The back of the robot's tower needs a cover that comes off for service with ordinary tools. Datum: floor under the robot's middle, y to the rear.

The tower is 400 wide with corners of R70, and its back lies at y 240. The side panels end at y 169.5, the base's seam is at z 275, and the top cap's rim is at z 925.5. Six M4 threaded standoffs end at y 224.5, at x ±75 and z 340, 680 and 880. Cables and a circuit board behind the cover reach to y 231.

Guests see it, and people lean on it in lifts. Rooms and delivery vans may differ by 30 °C, and the cover must not buckle or pull at its screws. We build 3,000 robots a year with one cover each.

The cover wraps round both rear corners as far as y 170, so the seams lie in the flat sides. It is moulded in ABS with a 3 mm wall and painted. Draft on the rims alone wouldn't free it from the mould, because the ribs inside stand along the pull. So the ribs have 0.5° a side too, which takes 0.03 mm off each side at their tips, and a plain two-part mould does.

Its inner face is at y 237. A grid of ribs, 1.6 thick and only 3 high, makes the flat back up to half as stiff again, and stays 3 mm off the cables as long as nobody leans on it.

For a leaning person that is too weak. Even if the corners held the 260 wide flat rigidly, 100 N midway between the screws at z 340 and z 680 would push it in by 0.0072 × 100 × 260² / 8,600 = 5.7 mm, onto the cables (8,600 N mm is the ribbed wall's bending stiffness). So the cover has ten stubs of crossed ribs, 8 wide and 22 long: six at x ±66 and z 435, 530 and 780, and four at x 0 and z 420, 535, 650 and 765. With the same draft, their ribs are 1.5 thick at the root and 1.1 at the tip. They end at y 215, 0.5 mm off the plate that carries the standoffs, and pass the lean on to it. Midway between two stubs of the middle row, 115 apart, 100 N then pushes the cover in by 0.5 + 0.0025 × 100 × 260² / 8,600 = 2.5 mm, even if the corners turn freely, and it stays off the cables. The six at the sides alone would leave nearly 4 mm over the circuit board. The middle row keeps clear of the grid's level ribs: a stub that merged with one would make a thick spot, and the painted face would sink over it.

The standoffs end 15.5 mm inside the skin. Each screw sits in a well 11 wide and 13 deep, whose 2.5 mm floor rests on the standoff. The heads are sunk well below the surface.

ABS grows by about 0.08 mm per metre and degree. Between the screws at z 680 and z 340 that makes 0.34 × 30 × 0.08 = 0.8 mm. So the middle pair has round holes and fixes the height, and the other four have upright slots with 1 mm each way.

CAD program (build123d, mm):

```python
"""Rear panel. Drawn facing -y, and turned by 180 degrees about z in the assembly, so that it faces the rear."""

import math
from build123d import *

SIDES = (1, -1)  # right, left
DRAFT = 1.0
LEAST_DRAFT = 0.6
WALL = 3.0  # shells, cap, panels, upper door, liners
THIN_WALL = 2.5  # floors of the screw wells
RIB, RIB_HEIGHT = 1.6, 3.0
RIB_DRAFT = 0.5  # a side
FLOAT = 1  # each way, in the slots that let a long moulding grow and shrink on its screws
CLEAR = {2.5: 2.9, 3: 3.4, 3.5: 3.9, 4: 4.5, 5: 5.5, 6: 6.6, 8: 9.0}
TOWER_X, TOWER_Y, TOWER_R = 200, 240, 70  # half width, half depth, corner
SEAM_Y = TOWER_Y - TOWER_R  # doors and rear panel meet the sides here
WAIST_Z = 275  # tower meets base
SHOULDER_Z = 925
CAP_Z = 978
BACK_Y = 212.5
SHEET = 2.0  # the plate behind the cover, from BACK_Y outward
REAR_SCREWS = [(x * 75, z) for x in SIDES for z in (340, 680, 880)]
REAR_STANDOFF = 12
STUB, STUB_WALL, STUB_GAP = 8, 1.5, 0.5  # width, thickness at the root, and distance from the plate
STUBS = [(x * 66, z) for x in SIDES for z in (435, 530, 780)] + [(0, z) for z in (420, 535, 650, 765)]  # clear of the circuit board, the cables and the level ribs


def tan(degrees):
    return math.tan(math.radians(degrees))


def level(z, way=1):
    """Sketch plane (x, y) at height z; facing down, its second axis is -y."""
    return Plane((0, 0, z), (1, 0, 0), (0, 0, way))


def front(y):
    """Sketch plane (x, z) at y, facing -y."""
    return Plane.XZ.offset(-y)


def side(x):
    """Sketch plane (y, z) at x, facing +x."""
    return Plane.YZ.offset(x)


def spot(x, y, z, way=(0, 0, 1)):
    """A place whose z axis points that way."""
    return Plane((x, y, z), (0, 1, 0) if abs(way[0]) > 0.5 else (1, 0, 0), way).location


FORE = (0, -1, 0)
AFT = (0, 1, 0)


def outline(*corners):
    """A polygon of corners (u, v), or (u, v, radius) where it is rounded."""
    turn = sum(a[0] * b[1] - a[1] * b[0] for a, b in zip(corners, corners[1:] + corners[:1]))
    with BuildSketch() as sketch:
        Polygon(*[c[:2] for c in (corners if turn > 0 else corners[::-1])], align=None)
        for u, v, radius in (c for c in corners if len(c) > 2 and c[2]):
            fillet(sketch.vertices().sort_by_distance((u, v, 0))[0], radius)
    return sketch.sketch


def both_sides(*corners):
    """An outline that is symmetric about u = 0, from its right half."""
    return outline(*corners, *[(-c[0], *c[1:]) for c in corners[::-1] if c[0]])


def oblong(u0, u1, v0, v1, radius=0):
    return outline((u0, v0, radius), (u1, v0, radius), (u1, v1, radius), (u0, v1, radius))


def prism(plane, sketch, amount, taper=0, mode=Mode.ADD):
    return extrude(plane * sketch, amount, dir=plane.z_dir, taper=taper, mode=mode)


def pegs(places, d, length, taper=0, mode=Mode.ADD):
    """Round pegs that reach back from their places, d across there and growing by the taper."""
    with Locations(*places):
        down = (Align.CENTER, Align.CENTER, Align.MAX)
        if taper:
            Cone(d / 2 + length * tan(taper), d / 2, length, align=down, mode=mode)
        else:
            Cylinder(d / 2, length, align=down, mode=mode)


def holes(places, d, depth, taper=0):
    pegs(places, d, depth, -taper, Mode.SUBTRACT)


def slots(plane, points, d, depth):
    """Upright slots for screws."""
    with BuildSketch() as sketch:
        with Locations(*points):
            SlotCenterToCenter(2 * FLOAT, d, rotation=90)
    prism(plane, sketch.sketch, -depth, mode=Mode.SUBTRACT)


def on_front(points, y, way=FORE):
    return [spot(x, y, z, way) for x, z in points]


def nose(half, depth, corner, inset=0.0):
    """Plan of a front that wraps round both corners, as far back as the seam."""
    y = inset - depth
    with BuildSketch() as plan:
        add(both_sides((half - inset, y, corner - inset), (half - inset, 0)))
        add(oblong(-2 * half, 2 * half, -2 * depth, -SEAM_Y), mode=Mode.INTERSECT)
    return plan.sketch


def wrap_round(half, depth, corner, wall, edges):
    """A shallow U-shaped wall, trimmed to its edges as seen from the side."""
    prism(level(0), nose(half, depth, corner), 2 * CAP_Z)
    prism(level(0), nose(half, depth, corner, wall), 2 * CAP_Z, mode=Mode.SUBTRACT)
    prism(side(-2 * half), edges, 4 * half, mode=Mode.INTERSECT)


def plain_edges(low, high, depth):
    """Side view of a U-shaped cover whose rims have draft."""
    rise = (depth - SEAM_Y) * tan(LEAST_DRAFT)
    return outline((-depth - 1, low), (-SEAM_Y, low + rise), (-SEAM_Y, high - rise), (-depth - 1, high))


def rib(x, z, wide, high, y, length):
    """A rib behind a front wall, with draft toward its tip."""
    loft([front(y + run) * Pos(x, z) * oblong(less - wide / 2, wide / 2 - less, less - high / 2, high / 2 - less) for run, less in ((0, 0), (length, length * tan(RIB_DRAFT)))], ruled=True)


def ribs(y, across, low, high):
    """A grid of ribs behind a front wall; each ends inside the outermost ones that it meets."""
    rows = round((high - low) / 90)
    for k in range(rows + 1):
        rib(0, low + k * (high - low) / rows, 2 * across + RIB / 2, RIB, y, RIB_HEIGHT)
    for k in range(6):
        rib((k / 2.5 - 1) * across, (low + high) / 2, RIB, high - low + RIB / 2, y, RIB_HEIGHT)


def stubs(y):
    """Crossed ribs that end just off the plate behind the cover, and pass a lean on to it."""
    length = -y - BACK_Y - SHEET - STUB_GAP
    for x, z in STUBS:
        rib(x, z, STUB, STUB_WALL, y, length)
        rib(x, z, STUB_WALL, STUB, y, length)


WELL_BOTTOM_Y = BACK_Y + REAR_STANDOFF


def rear_wells():
    with BuildPart() as wells:
        pegs(on_front(REAR_SCREWS, -TOWER_Y), 11, TOWER_Y - WELL_BOTTOM_Y - THIN_WALL, -DRAFT)
    return wells.part


with BuildPart() as panel:
    wrap_round(TOWER_X, TOWER_Y, TOWER_R, WALL, plain_edges(WAIST_Z, SHOULDER_Z, TOWER_Y))
    ribs(WALL - TOWER_Y, 110, WAIST_Z + 20, SHOULDER_Z - 20)
    stubs(WALL - TOWER_Y)
    depth = TOWER_Y - WELL_BOTTOM_Y
    pegs(on_front(REAR_SCREWS, -WELL_BOTTOM_Y, AFT), 14.5, depth - 1, DRAFT)
    add(rear_wells(), mode=Mode.SUBTRACT)
    holes(on_front(REAR_SCREWS[1::3], -TOWER_Y), CLEAR[4], depth)
    slots(front(-TOWER_Y), REAR_SCREWS[::3] + REAR_SCREWS[2::3], CLEAR[4], depth)

result = panel.part
```
